All outside lines plug into a sealed box behind the robot, and this part is its end wall and both side walls. It stands on a flat floor, 450 mm wide, that reaches 219 mm out from an upright back wall. A flat rim lies 172 mm above the floor. The rim's opening is 424 mm wide and runs from 6 to 206 mm out from the back wall; its edges must cover the tops of the walls. Floor and back wall are one bent sheet, with an inner radius of 2 mm where they meet. Floor, back wall and rim are steel and will be joined to your part watertight, IP65.

The end wall carries a power socket with a 56 × 32 mm body, a 93 × 43 mm flange and four M4 screws at 83 × 32 mm. It also carries two signal sockets and an air fitting, all with M16 threads and hexagons of up to 20 mm, and an M6 earth stud. People pull plugs here daily. We need 600 a year.

One 2 mm sheet of DC01, laser-cut and bent twice into a U, gives all three walls. The two upright corners are then bends and cannot leak; only the edges toward floor, rim and back wall are welded.

The U is 440 mm wide outside and 214 mm deep. That leaves a 5 mm land of floor outside the walls for the weld, and puts the wall tops under the rim. The sheet's corners are rounded by 2 mm. The lower two so fit the bend between floor and back wall; the upper two each leave a notch, 2 mm long and high, between rim and back wall, which the weld must fill to be watertight.

The power socket has a 65 × 35 mm window low in the middle, with 4.5 mm holes for its screws. The three M16 fittings sit in a row 55 mm higher, in 16.5 mm holes 60 mm apart, so 20 mm hexagons leave room for a spanner. The earth stud's 6.6 mm hole is off to one side at the power socket's height.

CAD program (CadQuery, mm):

```python
"""Connector box: end wall and both sides. The origin is the middle of the end wall's outer face; y is up, and z points to the back wall."""

import cadquery as cq

CLEAR = {3: 3.4, 4: 4.5, 5: 5.5, 6: 6.6, 8: 9, 10: 11, 12: 13.5, 16: 17.5, 24: 26}
BOX_L = 216
BOX_W = 440
BOX_H = 172
BOX_T = 2


def grid(xs, ys):
    return [(x, y) for x in xs for y in ys]


POWER_SPOT, BUS_SPOT, SIGNAL_SPOT, AIR_SPOT, POWER_HOLES = (0, -30), (-60, 25), (0, 25), (60, 25), grid((-41.5, 41.5), (-16, 16))
EARTH_SPOT = (-120, -30)


def connector_box():
    """The end wall with both sides."""
    side_l = BOX_L - BOX_T
    inside = (
        cq.Workplane("XY", origin=(0, 0, BOX_T))
        .box(BOX_W - 2 * BOX_T, BOX_H, side_l, centered=(True, True, False))
        .edges("|Y and <Z")
        .fillet(BOX_T)
    )
    window = cq.Workplane("XY").center(*POWER_SPOT).rect(65, 35).extrude(BOX_T).edges("|Z").fillet(3)
    holes = [
        (16.5, [BUS_SPOT, SIGNAL_SPOT, AIR_SPOT]),
        (CLEAR[6], [EARTH_SPOT]),
        (CLEAR[4], [(POWER_SPOT[0] + x, POWER_SPOT[1] + y) for x, y in POWER_HOLES]),
    ]

    body = (
        cq.Workplane("XY")
        .box(BOX_W, BOX_H, side_l, centered=(True, True, False))
        .edges("|Y and <Z")
        .fillet(2 * BOX_T)
        .cut(inside)
        .edges("|X and >Z")
        .fillet(BOX_T)
        .cut(window)
    )
    for d, spots in holes:
        body = body.cut(cq.Workplane("XY").pushPoints(spots).circle(d / 2).extrude(BOX_T))
    return body


result = connector_box()
```
